- Covers the top and one long side of a welding wire feeder.
- Datum: lower rear corner of the open side; x along the feeder, z up, depth measured inward.
- Frame: 268 long, 126 high, 88 deep, with lips at both ends of the open side that are tapped M4 at x 13 and 255, z 19 and 116.
- The opposite side has a 2 mm plate, its outer face at depth 90.
- A pressure knob with a Ø24 grip stands up through the top at x 203, depth 59, and stays on when the lid is lifted.
- Wire is threaded by hand through this side, at x 60 to 216, z 16 to 110; a hinged door will close that area.
- The door's hinge is riveted at x 30, z 35 and 91.
- Spatter and dust; 400 a year.

Top and side in one piece leave no joint along the upper edge, where spatter falls. The lid is an angle of 2 mm 5052 sheet, laser cut, bent once and powder coated. Aluminium keeps it light on a moving arm.

The top is 92 mm deep, so it also covers the edge of the plate on the opposite side. The side hangs down the full height and takes four M4 screws into the frame's lips.

A Ø26 hole clears the knob's grip by 1 mm all round, so the lid lifts off over it without resetting the wire pressure.

The window is 156 × 94 mm with 6 mm corners, enough for a hand to guide the wire to the rolls. Two 3.3 mm holes beside it take the hinge's 3 mm rivets.

CAD program (build123d, mm):

```python
"""Feeder lid. x and z are the brief's; y points out of the open side (here the far side), whose frame face is at y = 32, so depth is 32 - y."""

import math
from collections import namedtuple
from build123d import *

PITCH = {3: 0.5, 4: 0.7, 5: 0.8, 6: 1, 8: 1.25, 10: 1.5, 12: 1.75, 16: 1.5, 36: 1.5}  # M16 and M36 are fine, for glands
CLEARANCE = {3: 3.4, 4: 4.5, 5: 5.5, 6: 6.6, 8: 9, 10: 11, 12: 13.5}
LEAD_IN = 0.5
NIPPLE_THREAD = 10
WAYS = {"+X": Vector(1, 0, 0), "-X": Vector(-1, 0, 0), "+Y": Vector(0, 1, 0), "-Y": Vector(0, -1, 0), "+Z": Vector(0, 0, 1), "-Z": Vector(0, 0, -1)}
Holes = namedtuple("Holes", "way level at d depth kind through")
Pocket = namedtuple("Pocket", "way level corners depth")
Panel = namedtuple("Panel", "corners flanges", defaults=[()])
Sheet = namedtuple("Sheet", "plane t panel holes windows", defaults=[(), ()])


def clear(way, level, at, m, depth):
    return Holes(way, level, at, CLEARANCE[m], depth, "drill", True)


def drilled(way, level, at, d, depth):
    return Holes(way, level, at, d, depth, "drill", True)


def grid(us, vs):
    return [(u, v) for u in us for v in vs]


def rectangle(u0, u1, v0, v1, r=0):
    return [(u0, v0, r), (u1, v0, r), (u1, v1, r), (u0, v1, r)]


def spot(way, level, u, v):
    return Vector({"X": (level, u, v), "Y": (u, level, v), "Z": (u, v, level)}[way[-1]])


def across(axis, level):
    """The sketch plane square to an axis."""
    return {"X": Plane.YZ.offset(level), "Y": Plane.XZ.offset(-level), "Z": Plane.XY.offset(level)}[axis[-1]]


def mouths(holes):
    return [Location(Plane(spot(holes.way, holes.level, *p), z_dir=WAYS[holes.way])) for p in holes.at]


def rounded(corners):
    """The edges of a closed outline: (from, to) for a line, (from, middle, to) for a corner's arc."""
    arcs = []
    for before, corner, after in zip(corners[-1:] + corners[:-1], corners, corners[1:] + corners[:1]):
        at = Vector(corner[:2])
        back, on = (Vector(before[:2]) - at).normalized(), (Vector(after[:2]) - at).normalized()
        r, half = corner[2] if len(corner) > 2 else 0, math.radians(back.get_angle(on)) / 2
        reach = r / math.tan(half)
        arcs.append((at + back * reach, at + (back + on).normalized() * (r / math.sin(half) - r), at + on * reach) if r else (at,))
    edges = []
    for arc, following in zip(arcs, arcs[1:] + arcs[:1]):
        edges += [arc] * (len(arc) == 3) + [(arc[-1], following[0])] * ((arc[-1] - following[0]).length > 1e-4)
    return edges


def bounded(edges):
    face = Face(Wire([Edge.make_line(*e) if len(e) == 2 else Edge.make_three_point_arc(*e) for e in edges]))
    return face if face.normal_at().Z > 0 else -face


def outline(corners):
    return bounded(rounded(corners))


def prism(axis, start, end, corners, mode=Mode.ADD):
    extrude(across(axis, start) * outline(corners), end - start, dir=WAYS["+" + axis[-1]], mode=mode)


def pilot_depth(holes):
    """How deep a blind tapped or reamed hole is drilled."""
    return holes.depth + (3 * PITCH[holes.d] if holes.kind == "tap" else 1)


def pilot_size(holes):
    return round((holes.d - (0.2 if holes.kind == "ream" else PITCH[holes.d])) * 10) / 10


def machine(*cuts):
    """Takes pockets and holes out of the part in hand."""
    for cut in cuts:
        if isinstance(cut, Pocket):
            prism(cut.way, cut.level, cut.level - cut.depth * sum(WAYS[cut.way]), cut.corners, Mode.SUBTRACT)
            continue
        r = cut.d / 2
        wall = [(r + LEAD_IN, 0), (r, -LEAD_IN)] if cut.kind == "seat" else [(r, 0)]
        if cut.kind == "way":
            wall += [(r, -NIPPLE_THREAD), (r := pilot_size(cut) / 2, -NIPPLE_THREAD)]
        wall.append((r, -cut.depth))
        if cut.kind in ("tap", "ream") and not cut.through:
            core, deep = pilot_size(cut) / 2, pilot_depth(cut)
            wall += [(core, -cut.depth), (core, -deep), (0, -deep - core * math.tan(math.radians(20)))]
        else:
            wall.append((0, -cut.depth - r * math.tan(math.radians(31)) * (cut.kind == "drill" and not cut.through)))
        tool = Solid.revolve(Plane.XZ * outline([(0, 0), *wall]), 360, Axis.Z)
        add([mouth * tool for mouth in mouths(cut)], mode=Mode.SUBTRACT)


def unfold(plane, t, panel):
    """Each panel of a sheet with its plane, its corners there, and its bends as (from, to, angle, hinge, the panels beyond)."""
    local = lambda p: tuple(plane.to_local_coords(Vector(p[:3])))[:2] + tuple(p[3:])
    bends = []
    for a, b, angle, child in panel.flanges:
        a, b = Vector(local(a)), Vector(local(b))
        along = plane.from_local_coords(b) - plane.from_local_coords(a)
        hinge = Axis(plane.from_local_coords(a + Vector(0, 0, 2 * t)), -along)
        start = Face.make_rect(1, 1, Plane(plane.from_local_coords(a), x_dir=-along, z_dir=plane.z_dir)).rotate(hinge, angle)
        bends.append((a, b, angle, hinge, unfold(Plane(start.center(), x_dir=-along, z_dir=start.normal_at()), t, child)))
    return plane, [local(p) for p in panel.corners], bends


def fold(sheet):
    """Adds a bent sheet to the part in hand. The inner radius of every bend is one thickness."""
    def lay(plane, corners, bends):
        extrude(plane * outline(corners), sheet.t, dir=plane.z_dir)
        for a, b, angle, hinge, child in bends:
            edge = [plane.from_local_coords(p + Vector(0, 0, z)) for p, z in ((a, 0), (b, 0), (b, sheet.t), (a, sheet.t))]
            revolve(Face(Wire.make_polygon(edge)), hinge, angle)
            lay(*child)
    lay(*unfold(sheet.plane, sheet.t, sheet.panel))
    machine(*sheet.windows, *sheet.holes)


FEED_LENGTH, FEED_HEIGHT, FEED_Y = 268, 126, (-56, 32)
SIDE_T = 2
SIDE_SCREWS = grid((13, FEED_LENGTH - 13), (19, FEED_HEIGHT - 10))
KNOB_AT = (203, -27)
FEED_WINDOW = rectangle(60, 216, 16, 110, 6)
FEED_DOOR_Y = FEED_Y[1] + 2 * SIDE_T
HINGE_AT = (48, FEED_DOOR_Y + 3)
RIVET_HOLE = 3.3
LATCH_AT = (198, FEED_HEIGHT / 2)
LID_RIVETS, DOOR_RIVETS = (grid((HINGE_AT[0] + side * 18,), (LATCH_AT[1] - 28, LATCH_AT[1] + 28)) for side in (-1, 1))


def feeder_lid():
    """An angle over the top and the far side."""
    near, far, top = FEED_Y[0] - SIDE_T, FEED_Y[1] + SIDE_T, FEED_HEIGHT + SIDE_T
    a, b = (0, far - 2 * SIDE_T, top), (FEED_LENGTH, far - 2 * SIDE_T, top)
    side = Panel([(0, far, top - 2 * SIDE_T), (FEED_LENGTH, far, top - 2 * SIDE_T), (FEED_LENGTH, far, 0, 2), (0, far, 0, 2)])
    return Panel([a, b, (FEED_LENGTH, near, top, 2), (0, near, top, 2)], [(a, b, 90, side)])


FEEDER_LID = Sheet(Plane((0, 0, FEED_HEIGHT + SIDE_T), x_dir=(1, 0, 0), z_dir=(0, 0, -1)), SIDE_T, feeder_lid(),
                   [drilled("+Z", FEED_HEIGHT + SIDE_T, [KNOB_AT], 26, SIDE_T), clear("+Y", FEED_Y[1] + SIDE_T, SIDE_SCREWS, 4, SIDE_T),
                    drilled("+Y", FEED_Y[1] + SIDE_T, LID_RIVETS, RIVET_HOLE, SIDE_T)], [Pocket("+Y", FEED_Y[1] + SIDE_T, FEED_WINDOW, SIDE_T)])

with BuildPart() as lid:
    fold(FEEDER_LID)

result = lid.part
```
